- Keeps coolant and chips out of the belt space in the side of a robot's forearm.
- It lies between a flat machined side and a cast cover, which end up 0.8 mm apart.
- Datum: centre of the cover's round head, x along the forearm. The cover's rim has a 45 mm head radius and a band 75 mm wide that ends at x = 163. Its wall is 3.5 mm thick; the hollow ends at x = 134.
- M4 screws at (-41, 0), (71, ±31) and (157, ±31). The cover has 13 mm bosses round the first three; the one at the head is milled away within 37.25 mm of the datum, to clear the lid named below.
- A gear ring of 35 mm radius stands through the opening, about the datum. Its lid, 36.5 mm in radius, lies further out and is already on when the joint is closed.
- Static joint, opened for belt service; 300 a year.

Oily coolant and a flat joint point to nitrile sheet, cut to outline. I take it 1 mm thick, so closing to 0.8 mm squeezes it by a fifth.

The outline stays 0.3 mm inside the cover's rim, 0.5 mm at the tail's end, so that little rubber shows: the squeeze spreads the strip by about 0.4 mm on each side, at most 0.1 mm past the rim. As cut, the strip along the wall is 3.2 mm wide. That is too narrow for a 4.5 mm screw hole, and the first three screws lie inside its inner edge. Each gets a round ear of 4.2 mm radius, which leaves at least 1.4 mm of rubber round the hole and rests on the cover's boss, but for its last 0.45 mm at the head. The ear at the head reaches in to a radius of 36.8 mm, 1.8 mm clear of the gear ring, and passes over the lid with 0.3 mm to spare. At the tail the cover is solid from x = 134 on, but the opening runs on to x = 159.3, which leaves a 3.2 mm strip there too, with ears of 4.2 mm radius round the last two screws. Rubber yields only by flowing out sideways, and a sheet left whole there, 28.5 x 74.4 mm and 1 mm thick, hardly could: between dry faces a squeeze of a fifth would take over 100 kN, and two M4 screws give less than 15 kN. The cover would stay almost 0.2 mm too high at the tail.

The model, in build123d:

```python
"""Forearm gasket."""

from types import SimpleNamespace as Sizes
from build123d import *

GASKET_FREE = 1
CLEARANCE = {3: 3.4, 4: 4.5, 5: 5.5, 6: 6.6, 8: 9}
COVER_SCREW = 4
SIDE_COVER = Sizes(end=163, knee=110, wall=3.5, notch=8, tail_screws=[(157, 31), (157, -31)])
BELT_COVER = Sizes(steps=[(45, 37.5, 10), (34, 23.5, 16.5), (27, 16.5, 20.5)], room=134, screws=[(-41, 0), (71, 31), (71, -31)], floors=(8, 5, 5, 3.5, 3.5), boss=13)


def keyhole(radius, half, end, plane=Plane.XY, blend=14):
    """A round head at the origin with a band along x."""
    with BuildSketch(plane) as shape:
        Circle(radius)
        Rectangle(end, 2 * half, align=(Align.MIN, Align.CENTER))
        fillet(shape.vertices().group_by(Axis.X)[-2], blend)
        fillet(shape.vertices().group_by(Axis.X)[-1], 2)
    return shape.sketch.face()


def gasket(outer, inner, holes, screw=COVER_SCREW):
    """A nitrile gasket at its free thickness, from z = 0 upward."""
    with BuildPart() as sheet:
        with BuildSketch():
            add(outer)
            add(inner, mode=Mode.SUBTRACT)
            with Locations(*holes):
                Circle(screw + 0.2)
            add(outer, mode=Mode.INTERSECT)
            with Locations(*holes):
                Circle(CLEARANCE[screw] / 2, mode=Mode.SUBTRACT)
        extrude(amount=GASKET_FREE)
    return sheet.part


cover = BELT_COVER

radius, half, high = cover.steps[0]

# The opening runs on under the cover's solid tail: a sheet left whole there could not be squeezed
end, strip = SIDE_COVER.end - 0.5, SIDE_COVER.wall - 0.3

result = gasket(keyhole(radius - 0.3, half - 0.3, end), keyhole(radius - SIDE_COVER.wall, half - SIDE_COVER.wall, end - strip), [*cover.screws, *SIDE_COVER.tail_screws])
```
